Left leg of a walking toy robot of up to 320 g; 30,000 a year. x back from the hip, y up from the sole, z outward from the robot's middle.

- Crank pin: 5 mm, at (0, 89), z 17.3 to 26.3, circling at 4 mm radius; a screw with a 6 mm washer seats on its end.
- Cap over that screw: 12 mm, seat at z 33.6, two 3.5 mm clips catching 6 mm deeper.
- Guide pin on the body: 3 mm. It travels 43.5 to 51.5 mm from the hip, on a line leaning 4.4° forward, between faces at z 24.2 and 27.7.
- Arm peg: 2.4 mm, fitted after the leg, sliding 3.5 mm each way through (−0.6, 146.5), 34° forward of upright.
- Opposite foot: the mirror image of this one, 23 mm ahead or behind when level, 8 mm higher or lower alongside. Its middle bar reaches into this foot, to z 26.
- The hand swings outside z 39 at y 65 to 100.
- Body: the leg above the hip moves inside its shell. The side wall there starts at about z 30.5. The motor's housing reaches out to z 21.4, and its terminals and wire clip, above y 122, to z 23.4.

The weight acts at z 0, and this foot alone must carry it. A child may pull the foot sideways with 50 N.

The weight lies beside the foot, so bars at floor level reach for it: at toe and heel to z −5, and halfway along to z −26. The sole rises 1° outward, which leans the robot onto this foot.

It is one ABS moulding from sole to guide, open on its inner side so that the tool draws straight out. Walls are 1.5 mm, with three cross ribs.

The side pull puts 50 × 89 = 4,450 N mm on the leg at the hip. The post above it therefore has 2 mm walls and two ribs. I expect it to come near the yield of ABS, so this needs a test. The 3 mm plate below the guide slot comes as near: with the guide pin 51.5 mm from the hip, 4,450 / 51.5 = 86 N acts 12 mm above the plate's root, and bends its 16.6 × 3 mm section to about 41 N/mm². The test must watch both places.

The guide slot is 3.2 mm wide with 10 mm between end centres, 1 mm more than the travel at each end. The peg's fork is 2.6 mm wide and open at the top, so the arm can go in later. The hip's bore is 5.2 mm, and a well outside it takes the screw and the cap, with windows for its clips.

The part in build123d (millimetres):

```python
"""Left leg."""

from functools import cache
from math import atan2, copysign, cos, degrees, hypot, radians, sin, tan
from build123d import *

WALL = 1.5
DRAFT = 1.0
PIN_DRAFT = 0.6  # bosses, ribs and bores
SHUT_DRAFT = 3  # edges of openings, where steel shuts on steel
GROOVE_W, GROOVE_DEEP = 0.6, 0.3  # styling lines
THROW = 4  # crank radius
CRANK_ANGLE = 18  # the right pin stands forward and this far above level
GUIDE_AT = (-2, 47.5)  # guide pin, back and up from the crankshaft
GUIDE_D = 3
SLOT_PLAY = 0.2
LEFT_PITCH = 2.4  # left sole, toe down
HIP_H = 89  # crank pin above the sole
SHOULDER_AT = (3.6, 54)  # back and up from the crankshaft
PEG_R, PEG_D, PEG_LEAN = 4.5, 2.4, 32  # the shoulder crank's peg, and the forward lean of its slot
TOE, HEEL, FOOT_OUT = -40.5, 40.5, 53
LEG_IN, THIGH_IN, POST_IN, PLATE_IN, PLATE_OUT = 11.5, 17.5, 22.2, 24.5, 27.5
LEG_BASE = LEG_IN - 1.5
LEG_RIM = [(-20, LEG_IN), (61, LEG_IN), (71, THIGH_IN), (93, THIGH_IN), (96.5, 20.8), (102, POST_IN), (115, POST_IN), (121, PLATE_IN), (180, PLATE_IN)]  # (y, z) of the open side
FOOT_RIM = [(TOE, -16, 7), (HEEL, -16, 7), (HEEL, 7.4, 6.6), (TOE, 7.4, 6.6)]
FOOT_DOME = [(-38.4, -16, 7), (38.4, -16, 7), (38.4, 6, 9), (28, 16.2, 16), (-3, 22, 70), (-29.5, 17, 20), (-38.4, 7, 9)]
FOOT_SIDE = [(-11, -16, 6), (37.5, -16, 6), (37.5, 5.5, 7), (26.5, 15.5, 12), (2, 19.5, 6), (-11, 4, 6)]
DOME_OUT, SIDE_SLOPE = 46, 23  # the foot's forms meet in creases, not blends
INSTEP_AT, INSTEP_STEPS = (-13.5, 18), [(10.4, 19.5), (9.5, 26.5)]  # (radius, z)
SHIN = [(-13, 9, 3), (16.5, 9, 3), (15, 32, 14), (5, 46, 4), (-21, 46, 3), (-15, 33, 14)]
SHIN_OUT = 34
SHIN_STEP = (-17.6, 44, 3)  # it runs on to the open side
SHIN_SLOTS_Y, SHIN_SLOT_W, SHIN_SLOT_DEEP, SHIN_SLOT_ENDS = (30.5, 34.5, 38.5), 1.4, 0.5, (-12, 7.5)
SHIN_BUTTONS, BUTTON_R = [(-8.5, 34.3), (-5.2, 27.5)], 2.8
SHIN_STRIP = [(1.5, 27, 0.6), (7, 29.5, 0.6), (-1, 43, 0.6), (-6.5, 40.5, 0.6)]
KNEE_PAD = [(-12, 35, 3), (0, 35, 3), (9, 45, 8), (9, 61.6, 8), (-25, 61.6, 9.6), (-25, 46, 10)]
KNEE_PAD_OUT = 23.5
KNEE_AT, KNEE_R, KNEE_OUT, KNEE_CAP_R, KNEE_RING_R = (-9.4, 51.4), 10.4, 40.7, 6.2, 7.3
ANKLE_AT, ANKLE_R, ANKLE_OUT, ANKLE_CAP_R = (10.6, 20.4), 6.8, 45.6, 5.7
ANKLE_SCOOP_R, ANKLE_SCOOP_Z, ANKLE_SCOOP_BLEND = 7.8, 44, 1.5
THIGH = [(-21, 55, 2.5), (5, 55, 2.5), (11, 69, 10), (10, 92.5, 2.5), (-11.8, 92.5, 2.5), (-12.2, 69, 16)]
THIGH_OUT = 29.5
THIGH_RIB = [(-14.5, 53, 2.5), (1.5, 53, 2.5), (8.2, 87, 2.5), (-7.8, 87, 2.5)]
THIGH_RIB_OUT = 34.3
TREAD_FROM, TREAD_STEP, TREADS, TREAD_SIZE = (-4.4, 62.6), (0.44, 2.25), 8, (6.4, 1.7)
HIP_R, HIP_OUT, HIP_SLOPE = 11.2, 35.3, 9
HIP_SEAT_Z, HIP_FLOOR_Z, HIP_WELL_D, HIP_BUSH_D = 33.6, 26, 12.6, 8.2
CLIP_W = 3.5
CLIP_CATCH = 6
POST_TOP, POST_OUT, POST_WALL, POST_RIBS_X, POST_RIB = 128.5, 30.1, 2, (-3, 1.7), 1.3
LEG_POST = [(-10.8, 88, 2.5), (10.8, 88, 2.5), (7.6, 103, 20), (6.6, POST_TOP, 2.5), (-10.4, POST_TOP, 2.5), (-9, 103, 20)]  # inside the torso
LEG_PLATE = [(-10.2, 126.4, 0), (6.4, 126.4, 0), (6.4, 144.5, 4), (-0.4, 154.5, 1.5), (-6.8, 152, 0), (-10.2, 141, 8)]
FORK_TOP = 149.8  # the peg's slot is open above its front cheek, so that the arm can go in after the leg
LEG_RIBS_Y, RIB = (53.5, 76), 1.1
INSTEP_RIB = [(-30, 16.6, 0), (-3, 21, 70), (26, 15.9, 0)]
SOLE_CAMBER = 1  # the sole rises outward by more than the leg's side play, so the body leans onto the standing foot
PRONG_TIP, PRONG_W, PRONG_H, PRONG_T = -5, 7, 3.8, 1.1
MID_BAR, MID_BAR_TIP, MID_BAR_H = (-5, 7), -26, 2.6
CRANK_PIN_D = 5
RUN_FIT = 0.2


def polar(length, angle, start=(0, 0)):
    return start[0] + length * cos(radians(angle)), start[1] + length * sin(radians(angle))


def turned(point, angle):
    return polar(hypot(*point), degrees(atan2(point[1], point[0])) + angle)


def less(a, b):
    return a[0] - b[0], a[1] - b[1]


def heading(a, b):
    return degrees(atan2(b[1] - a[1], b[0] - a[0]))


def hip_at(side):
    """The crank pin of the left (1) or right (-1) leg, from the crankshaft."""
    return polar(side * THROW, -CRANK_ANGLE)


GUIDE_SLOT_ANGLE = heading(hip_at(1), GUIDE_AT) - LEFT_PITCH
GUIDE_SLOT_AT = polar(hypot(*GUIDE_AT), GUIDE_SLOT_ANGLE, (0, HIP_H))
MID_PITCH = heading((0, 0), GUIDE_AT) - GUIDE_SLOT_ANGLE
PEG_SLOT_AT = less(turned(polar(PEG_R - 0.4, 90 + PEG_LEAN, SHOULDER_AT), -MID_PITCH), (0, -HIP_H))
PEG_SLOT_ANGLE = 90 + PEG_LEAN - MID_PITCH


def slope(angle):
    return tan(radians(angle))


def rounded_path(corners, inset=0, closed=True):
    """Lines and arcs through corners (x, y, radius), moved to their left by inset."""
    points, runs = [Vector(c[0], c[1]) for c in corners], []
    for k, point in enumerate(points):
        a, b = (point - points[k - 1]).normalized(), (points[(k + 1) % len(points)] - point).normalized()
        if not closed and k in (0, len(points) - 1):
            a = b = a if k else b
        turn = atan2(a.cross(b).Z, a.dot(b))
        point = point + Vector(-a.Y - b.Y, a.X + b.X) * (inset / (1 + a.dot(b)))
        if corners[k][2]:
            r = max(corners[k][2] - inset * copysign(1, turn), 0.6)
            cut = r * tan(abs(turn) / 2)
            runs.append([point - a * cut, point + (b - a).normalized() * r * (1 / cos(turn / 2) - 1), point + b * cut])
        else:
            runs.append([point])
    with BuildLine() as path:
        for k, run in enumerate(runs):
            if len(run) == 3:
                ThreePointArc(*run)
            if closed or k < len(runs) - 1:
                Line(run[-1], runs[(k + 1) % len(runs)][0])
    return path.wire()


def outline(corners, inset=0):
    return Face(rounded_path(corners, inset))


def frame(x0, x1, y0, y1, r=0):
    (x0, x1), (y0, y1) = sorted((x0, x1)), sorted((y0, y1))
    return [(x0, y0, r), (x1, y0, r), (x1, y1, r), (x0, y1, r)]


def drafted(face, z0, z1, draft):
    """The face at z0, drawn to z1; it narrows on the way, or widens if the draft is negative."""
    with BuildPart() as block:
        extrude(face.moved(Pos(0, 0, z0)), abs(z1 - z0), dir=(0, 0, z1 - z0))
        if draft:
            sides = [f for f in block.faces() if abs(f.normal_at().Z) < 0.5]
            add(block.solid().draft(sides, Plane((0, 0, z0), z_dir=(0, 0, z1 - z0)), draft), mode=Mode.REPLACE)
    return block.solid()


def pad(corners, z0, z1, edge=0, inset=0, draft=DRAFT, tilt=0, tilt_y=0):
    """A drafted block from an outline at z0 to a top at z1 with a rounded edge. inset gives the room inside it; tilt lowers the top beyond tilt_y."""
    way = copysign(1, z1 - z0)
    face = Face(Wire.make_circle(corners[2] - inset)).moved(Pos(corners[0], corners[1])) if isinstance(corners, tuple) else outline(corners, inset)
    top = Plane((0, tilt_y, z1 - way * inset / cos(radians(tilt))), z_dir=(0, sin(radians(tilt)), way * cos(radians(tilt))))
    with BuildPart() as block:
        add(drafted(face, z0, z1 + way * (12 if tilt else -inset), draft))
        if tilt:
            split(bisect_by=top, keep=Keep.BOTTOM)
        if edge - inset > 0.2:
            fillet(block.faces().filter_by(top).sort_by(Axis(top.origin, top.z_dir))[-1].edges(), edge - inset)
    return block.solid()


def pin(at, d, z0, z1, draft=PIN_DRAFT):
    """A round boss or hole, d across at z0; it narrows toward z1, or widens if the draft is negative."""
    plane, length = Plane((at[0], at[1], z0), z_dir=(0, 0, z1 - z0)), abs(z1 - z0)
    return Solid.make_cone(d / 2, d / 2 - length * slope(draft), length, plane) if draft else Solid.make_cylinder(d / 2, length, plane)


def block(x0, x1, y0, y1, z0, z1):
    return Solid.make_box(abs(x1 - x0), abs(y1 - y0), abs(z1 - z0), Plane((min(x0, x1), min(y0, y1), min(z0, z1))))


def lead_in(at, d, z, way, size=0.3):
    """The chamfer at the mouth z of a hole that runs toward way."""
    return pin(at, d + 2 * size + 0.2, z - 0.1 * way, z + (size + 0.1) * way, 45)


def stroke(a, b, width):
    along = heading(a, b)
    return [(*polar(width / 2, along + turn, end), 0) for end, turn in ((a, -90), (b, -90), (b, 90), (a, 90))]


def slot(at, angle, length, width):
    with BuildSketch() as shape:
        with Locations(at):
            SlotCenterToCenter(length, width, rotation=angle)
    return shape.face()


def bore(at, d, z0, z1, size=0.3):
    """A drafted hole, d across at its chamfered mouth z0."""
    way = copysign(1, z1 - z0)
    return pin(at, d, z0 - 0.1 * way, z1).fuse(lead_in(at, d, z0, way, size)).solid()


def without(shape, *cuts):
    with BuildPart() as part:
        add(shape)
        for cut in cuts:
            add(cut, mode=Mode.SUBTRACT)
    return part.part


def foot_form(inset):
    base = LEG_BASE - inset
    with BuildPart() as form:
        add([pad(FOOT_RIM, base, FOOT_OUT, 5.8, inset), pad(FOOT_DOME, base, DOME_OUT, 4, inset, draft=3), pad(FOOT_SIDE, base, FOOT_OUT + 0.2, 4.2, inset, tilt=SIDE_SLOPE)])
        add(pin(ANKLE_AT, 2 * (ANKLE_SCOOP_R + inset), ANKLE_SCOOP_Z - inset, FOOT_OUT + 5, -8), mode=Mode.SUBTRACT)
        if not inset:
            fillet(form.edges(Select.NEW).filter_by_position(Axis.Z, ANKLE_SCOOP_Z + 0.1, FOOT_OUT), ANKLE_SCOOP_BLEND)
        add(under_sole(2 * inset), mode=Mode.SUBTRACT)
    return form.part


@cache
def leg_form(inset):
    """The leg as a solid; with an inset, the room inside it."""
    base = LEG_BASE - inset
    with BuildPart() as form:
        add([pad((*ANKLE_AT, ANKLE_R), base, ANKLE_OUT, 0.7, inset), *[pad((*INSTEP_AT, r), base, out, 1, inset) for r, out in INSTEP_STEPS]])
        add([pad(SHIN, base, SHIN_OUT, 2, inset), pad(KNEE_PAD, base, KNEE_PAD_OUT, 1.2, inset), pad((*KNEE_AT, KNEE_R), base, KNEE_OUT, 3, inset)])
        add([pad(THIGH, base, THIGH_OUT, 1.4, inset), pad(THIGH_RIB, base, THIGH_RIB_OUT, 1.7, inset)])
        add([pad((0, HIP_H, HIP_R), base, HIP_OUT, 0.7, inset, tilt=HIP_SLOPE, tilt_y=HIP_H), pad(LEG_POST, base, POST_OUT, 1.4, inset * POST_WALL / WALL)])
        add(foot_form(inset))
    return form.part


def sole_at(z):
    return (z - PRONG_TIP) * slope(SOLE_CAMBER)


def under_sole(lower=0):
    """All below the sole. Its camber is also its draft."""
    with BuildPart() as under:
        with BuildSketch(Plane.YZ.offset(-90)):
            Polygon(*[(sole_at(z) - lower, z) for z in (-60, 90)], (-60, 90), (-60, -60), align=None)
        extrude(amount=180)
    return under.part


def inboard_of_leg():
    """All beyond the leg's open side."""
    with BuildPart() as beyond:
        with BuildSketch(Plane.YZ.offset(-90)):
            Polygon((LEG_RIM[-1][0], -60), *LEG_RIM[::-1], (LEG_RIM[0][0], -60), align=None)
        extrude(amount=180)
    return beyond.part


def sole_bar(x0, x1, high, tip):
    """A bar at floor level, from its tip to the foot's outer wall; the sizes are the tip's."""
    sections = []
    for z in (tip, FOOT_OUT):
        wider, higher = (z - tip) * slope(PIN_DRAFT), (z - tip) * slope(DRAFT)
        sections.append(rounded_path(frame(min(x0, x1) - wider, max(x0, x1) + wider, sole_at(z) - 1, sole_at(z) + high + higher)).moved(Pos(0, 0, z)))
    return Solid.make_loft(sections, True)


def crossed_cap(at, r, z):
    """A mock screw head with two crossed slots."""
    with BuildPart() as cap:
        add(pad((*at, r), z - 0.2, z + 0.9, 0.4, draft=5))
        with Locations((*at, z + 0.9)):
            for angle in (0, 90):
                Box(3 * r, GROOVE_W, 2 * GROOVE_DEEP, rotation=(0, 0, angle), mode=Mode.SUBTRACT)
    return cap.part


def prongs():
    """The bars at toe, middle and heel. They reach under the body, so that one foot carries it."""
    with BuildPart() as bars:
        add(sole_bar(*MID_BAR, PRONG_T, MID_BAR_TIP))
        add([sole_bar(x, x + RIB, MID_BAR_H, MID_BAR_TIP) for x in (MID_BAR[0] + 2, MID_BAR[1] - 2 - RIB)])
        for edge, way in ((TOE + 0.3, 1), (HEEL - 0.3, -1)):
            add(sole_bar(edge, edge + way * PRONG_W, PRONG_T, PRONG_TIP))
            add(without(sole_bar(edge, edge + way * RIB, PRONG_H, PRONG_TIP), block(-50, 50, -5, 9, LEG_IN, 60)))
        add([under_sole(), without(block(-50, 50, -5, 9, LEG_IN, 60), foot_form(WALL / 2))], mode=Mode.SUBTRACT)
    return bars.part


def leg_ornament():
    """Mock screw heads, buttons, strips and steps."""
    treads = [(TREAD_FROM[0] + k * TREAD_STEP[0], TREAD_FROM[1] + k * TREAD_STEP[1]) for k in range(TREADS)]
    across = heading((0, 0), TREAD_STEP) - 90
    mid_wall = [pad(corners, LEG_BASE, out, edge, WALL / 2) for corners, out, edge in ((SHIN, SHIN_OUT, 2), (KNEE_PAD, KNEE_PAD_OUT, 1.2), ((*KNEE_AT, KNEE_R), KNEE_OUT, 3))]
    return [
        pad((*KNEE_AT, KNEE_RING_R), KNEE_OUT - 0.3, KNEE_OUT + 0.4, draft=5),
        crossed_cap(KNEE_AT, KNEE_CAP_R, KNEE_OUT + 0.3),
        crossed_cap(ANKLE_AT, ANKLE_CAP_R, ANKLE_OUT),
        *[pad((*at, BUTTON_R), SHIN_OUT - 0.2, SHIN_OUT + 1, 0.4, draft=5) for at in SHIN_BUTTONS],
        pad(SHIN_STRIP, SHIN_OUT - 0.2, SHIN_OUT + 0.8, draft=5),
        *[pad(stroke(polar(-TREAD_SIZE[0] / 2, across, at), polar(TREAD_SIZE[0] / 2, across, at), TREAD_SIZE[1]), THIGH_RIB_OUT - 0.2, THIGH_RIB_OUT + 0.7, draft=10) for at in treads],
        without(pad(SHIN_STEP, LEG_IN, SHIN_OUT - 2, 0.8), mid_wall),
    ]


def shin_slots():
    """Mock vents round the shin's front and rear corners."""
    floor = pad(SHIN, LEG_BASE, SHIN_OUT, 2, SHIN_SLOT_DEEP)
    spans = [(TOE / 2, SHIN_SLOT_ENDS[0]), (SHIN_SLOT_ENDS[1], HEEL / 2)]
    return [without(pad(frame(*span, y - SHIN_SLOT_W / 2, y + SHIN_SLOT_W / 2), KNEE_PAD_OUT + 0.5, SHIN_OUT + 1, draft=-PIN_DRAFT), floor) for y in SHIN_SLOTS_Y for span in spans]


def leg_plate():
    """The top of the leg, with a slot for the guide pin and a fork for the shoulder peg."""
    with BuildPart() as plate:
        add(pad(LEG_PLATE, PLATE_IN, PLATE_OUT, draft=3))
        fork = polar(THROW, PEG_SLOT_ANGLE, PEG_SLOT_AT)
        for at, angle, length, d in ((GUIDE_SLOT_AT, GUIDE_SLOT_ANGLE, 2 * THROW + 2, GUIDE_D), (fork, PEG_SLOT_ANGLE, 4 * THROW, PEG_D)):
            add(drafted(slot(at, angle, length, d + SLOT_PLAY), PLATE_IN, PLATE_OUT, -PIN_DRAFT), mode=Mode.SUBTRACT)
        add(pad([(-15, FORK_TOP - 2.6, 0), *frame(-15, fork[0], FORK_TOP, FORK_TOP + 9)[1:]], PLATE_IN, PLATE_OUT, draft=-PIN_DRAFT), mode=Mode.SUBTRACT)
    return plate.part


@cache
def make_left_leg():
    hip = (0, HIP_H)
    with BuildPart() as room:
        add(leg_form(WALL))
        ribs = [frame(-30, 20, y - RIB / 2, y + RIB / 2) for y in LEG_RIBS_Y] + [[*[(x, y - RIB, r) for x, y, r in INSTEP_RIB], *INSTEP_RIB[::-1]]]
        add([pad(rib, LEG_BASE - 2, ANKLE_OUT + 1, draft=-PIN_DRAFT) for rib in ribs], mode=Mode.SUBTRACT)
        add([pad(frame(x - POST_RIB / 2, x + POST_RIB / 2, HIP_H + 1, POST_TOP), THIGH_IN - 1, HIP_OUT, draft=-PIN_DRAFT) for x in POST_RIBS_X], mode=Mode.SUBTRACT)
        add([pin(hip, HIP_BUSH_D, THIGH_IN, HIP_FLOOR_Z, -PIN_DRAFT), hip_well(WALL)], mode=Mode.SUBTRACT)
    with BuildPart() as leg:
        add(without(leg_form(0), inboard_of_leg()))
        add(room.part, mode=Mode.SUBTRACT)
        add([prongs(), leg_plate(), *leg_ornament()])
        seats = [pad(frame(-RIB / 2, RIB / 2, HIP_H + way * 4.4, HIP_H + way * HIP_WELL_D), HIP_SEAT_Z, HIP_FLOOR_Z - 1, draft=-PIN_DRAFT) for way in (-1, 1)]
        add([*shin_slots(), without(hip_well(), seats), *clip_windows(), bore(hip, CRANK_PIN_D + RUN_FIT, THIGH_IN, HIP_FLOOR_Z + 1)], mode=Mode.SUBTRACT)
    return leg.part


def hip_well(inset=0):
    return pin((0, HIP_H), HIP_WELL_D + 2 * inset, HIP_FLOOR_Z - inset, HIP_OUT + 5, -PIN_DRAFT)


def clip_windows():
    """Where the hip cap's barbs catch, at the foot of the well."""
    r, half = HIP_WELL_D / 2, CLIP_W / 2 + 0.1
    return [pad(frame(way * (r - 0.5), way * (r + WALL + 0.2), HIP_H - half, HIP_H + half), HIP_SEAT_Z - CLIP_CATCH + 0.1, HIP_FLOOR_Z - WALL - 0.2, draft=-SHUT_DRAFT) for way in (-1, 1)]


result = make_left_leg()
```
